On each wheel of our outdoor robot, one small piece has to hold the wheel's hub on its shaft and cover the shaft's end. Datum: the outer face of the wheel disc, on the shaft's axis.

The disc is 3 mm thick with a 12.2 mm hole in the middle. Behind it is a 30 mm hub with four M4 threads on a 21 mm circle; their button-head screws pass through your piece and the disc. The shaft ends 0.5 mm below the datum and has an M4 thread in its end. That centre screw, with a 7.6 mm head, may pull with 2.5 kN, and the force must reach the hub, not the shaft's face.

It sees mud, wet grass and vineyard sprays. 600 a year.

A flat disc is enough: the centre screw pulls the shaft outward and presses the disc, and with it the hub, inward. The shaft ends 0.5 mm short, so a flat face never touches it and the whole pull reaches the hub.

It is laser cut from 2 mm 304 stainless, which bears mud and sprays bare, and tumbled to take off the sharp edge. The screw's head presses over the open 12.2 mm hole, 2.3 mm inside its edge, so the plate is bent: 2,500 N × 2.3 mm / 2π = 915 Nmm on each side. Across the screw holes 8.25 mm of width is left, which gives about 170 MPa on average; 304 yields near 205.

The diameter is the hub's own 30 mm, so that the clamping stays over solid metal. It leaves 2.25 mm outside the screw holes. All five holes are 4.5 mm, clear for M4.

The model, in CadQuery:

```python
"""Hub cap."""

import cadquery as cq

THIN_SHEET = 2
HUB_D = 30
HUB_PCD = 21
CLEAR = {3: 3.4, 4: 4.5, 5: 5.5, 6: 6.6, 8: 8.5}

result = (
    cq.Workplane("XY")
    .circle(HUB_D / 2)
    .extrude(THIN_SHEET)
    .faces(">Z")
    .workplane(origin=(0, 0, THIN_SHEET))
    .hole(CLEAR[4])
    .polarArray(HUB_PCD / 2, 45, 360, 4)
    .hole(CLEAR[4])
)
```
